Design the crank through which a servo on a robot arm's turret works the elbow: it turns with the servo's horn and pushes a rod on an M3 screw 33 mm from the shaft. The horn has a 7 mm hub and one arm, fixed by a 2 mm pointed screw 11.5 mm from the shaft, in line with the rod's pin; the rod turns freely on its screw, which the crank must hold. Torque reaches 0.18 N m when the servo stalls, and 2,000 cranks a year are needed for indoor use.

With the horn giving the drive, the crank can be a flat piece. It is laser-cut from 3 mm cast acrylic.

The arm is 8 mm wide, which leaves 2.7 mm round the pin's 2.6 mm hole. The rod's screw forms its thread in that hole and stays fixed in the crank.

An 8 mm bar would leave only 0.4 mm beside the 7.2 mm hub hole. The hub end is therefore a 12 mm disc with 2.4 mm of wall. Curves of 8 mm radius blend disc and arm, so there is no sharp inside corner from which a crack could start.

The horn's screw has a 1.6 mm pilot hole. At stall the pin sees 0.18 / 0.033 = 5.5 N across the arm, and bending at the pilot is 5.5 N x 21.5 mm = 118 N mm. On about 32 mm³ of section that is 3.7 MPa, well within what acrylic bears.

CAD program (FreeCAD, mm):

```python
"""Elbow crank."""

import FreeCAD as App
import Part
from FreeCAD import Vector
from math import acos, cos, degrees, radians, sin

T = 3.0  # cast acrylic sheet, bought between 2.9 and 3.1
PLAY = 0.2  # by which the hub's hole is wider than the hub
BITE_D = 2.6  # an M3 screw forms its own thread here, which grips it and keeps a pivot's end play set
HORN_HUB_D = 7.0
HUB_HOLE_D = HORN_HUB_D + PLAY
HORN_SCREW_X = 11.5
HORN_PILOT_D = 1.6
LEVER_W = 12.0
ROD_W = 8.0
TAIL = 33.0  # from the shaft to the rod's pin
CRANK_BLEND = 8.0  # from a crank's hub into its arm


def polar(length, angle, start=(0, 0)):
    return Vector(start[0] + length * cos(radians(angle)), start[1] + length * sin(radians(angle)), 0)


def holes(diameter, *places):
    return [Part.makeCylinder(diameter / 2, T, place) for place in places]


def bar(start, end, start_w, end_w):
    """A link along x with round ends, which may taper."""
    lean = degrees(acos((start_w - end_w) / 2 / (end - start)))
    a, b = polar(start_w / 2, lean, (start, 0)), polar(end_w / 2, lean, (end, 0))
    c, d = Vector(b.x, -b.y, 0), Vector(a.x, -a.y, 0)
    outline = Part.Wire([
        Part.LineSegment(a, b).toShape(),
        Part.Arc(b, Vector(end + end_w / 2, 0, 0), c).toShape(),
        Part.LineSegment(c, d).toShape(),
        Part.Arc(d, Vector(start - start_w / 2, 0, 0), a).toShape(),
    ])
    return Part.Face(outline).extrude(Vector(0, 0, T))


def horn_seat(*angles, hub_d=HUB_HOLE_D):
    """The hole for an SG90 horn's hub, and a pilot hole for the screw in each of its arms."""
    return holes(hub_d, Vector(0, 0, 0)) + holes(HORN_PILOT_D, *[polar(HORN_SCREW_X, angle) for angle in angles])


length = TAIL
pin_d = BITE_D

part = bar(0, length, ROD_W, ROD_W)
part = part.fuse(Part.makeCylinder(LEVER_W / 2, T)).removeSplitter()

# the upright edges where the arm leaves the hub
corners = [
    e for e in part.Edges
    if abs(e.BoundBox.ZLength - T) < 0.01 and 1 < e.CenterOfMass.x < LEVER_W / 2
]
part = part.makeFillet(CRANK_BLEND, corners)

for hole in horn_seat(0) + holes(pin_d, Vector(length, 0, 0)):
    part = part.cut(hole)

result = part
Part.show(result)
```
